The fork frame of a pallet truck hangs on two pins and tilts about them. Each pin is 35 mm in diameter and held on both sides of the hanging frame. This part is the outer support. Origin at the pin's axis; x points to the truck, z up.

- It is carried by the end of a steel square tube, 80 x 80 x 8 mm, spanning x = -18 to 62 and z = 55 to 135. The tube's end lies 0.5 mm outside the hanging frame's bush.
- The inner support is a 25 mm steel lug.
- A locking plate on the pin is screwed on with an M8 screw at z = 44, straight above the pin.
- The load backrest moves ahead of x = -65.
- Its share of the hanging load is 9 kN, downward and forward.
- If a pallet jams against a rack while being shifted sideways, the frame can press outward on it with 31 kN at pin height.
- 600 a year; indoor use.

The hanging load hardly matters: 9 kN on a 35 mm hole in 25 mm plate is 10 MPa. The jammed pallet sets the thickness. It bends the ear outward below the tube, with 31 kN at 55 mm. There the ear is 104 mm wide, so 25 mm plate sees about 157 MPa. At 15 mm it would be about 440 MPa, above the yield of S355.

It is laser-cut from S355 and welded over the tube's end, which it also closes. The outline stands 4 mm past the tube at the top and rear, and from 3 to 20 mm at the front, as a ledge for the weld.

Below the tube it narrows to a rounded end, 42 mm under the pin's axis and 38 mm ahead of it. An M8 thread, drilled 6.8 mm and drawn as an 8 mm hole, takes the locking screw. The pin hole is reamed in line with the inner support after welding, then the frame is painted.

The part in FreeCAD (millimetres):

```python
"""Tilt ear, drawn flat: x as in the brief, y for the brief's z. The pin's axis is at (-742, 995), not at the origin."""

from math import cos, radians, sin

import FreeCAD as App
import Part
from FreeCAD import Vector

PLATE = 25
PIN = 35
BEAM = 80
BEAM_X = -760
BEAM_Z = 1050
TILT_PIN = (-742, 995)
TILT_KEEPER = (24, 44, 90)


def polar(at, r, angle):
    return at[0] + r * cos(radians(angle)), at[1] + r * sin(radians(angle))


def plate(t, points, holes=()):
    """A cut plate with through holes (x, y, d); a third number rounds that corner."""
    corners = [Vector(x, y, 0) for x, y, r in points]
    p = Part.Face(Part.makePolygon(corners + corners[:1])).extrude(Vector(0, 0, t))
    for x, y, d in holes:
        p = p.cut(Part.makeCylinder(d / 2, t, Vector(x, y, 0)))
    for x, y, r in points:
        middle = Vector(x, y, t / 2)
        edge = min(p.Edges, key=lambda e: e.CenterOfMass.distanceToPoint(middle))
        p = p.makeFillet(r, [edge])
    return p


top = BEAM_Z + BEAM

result = plate(
    PLATE,
    [
        (-780, 953, 32),
        (-704, 953, 32),
        (BEAM_X + BEAM + 4, BEAM_Z, 20),
        (BEAM_X + BEAM + 4, top + 4, 6),
        (BEAM_X - 2, top + 4, 15),
        (-780, BEAM_Z, 30),
    ],
    [(*TILT_PIN, PIN), (*polar(TILT_PIN, *TILT_KEEPER[1:]), 8)],
)
Part.show(result)
```
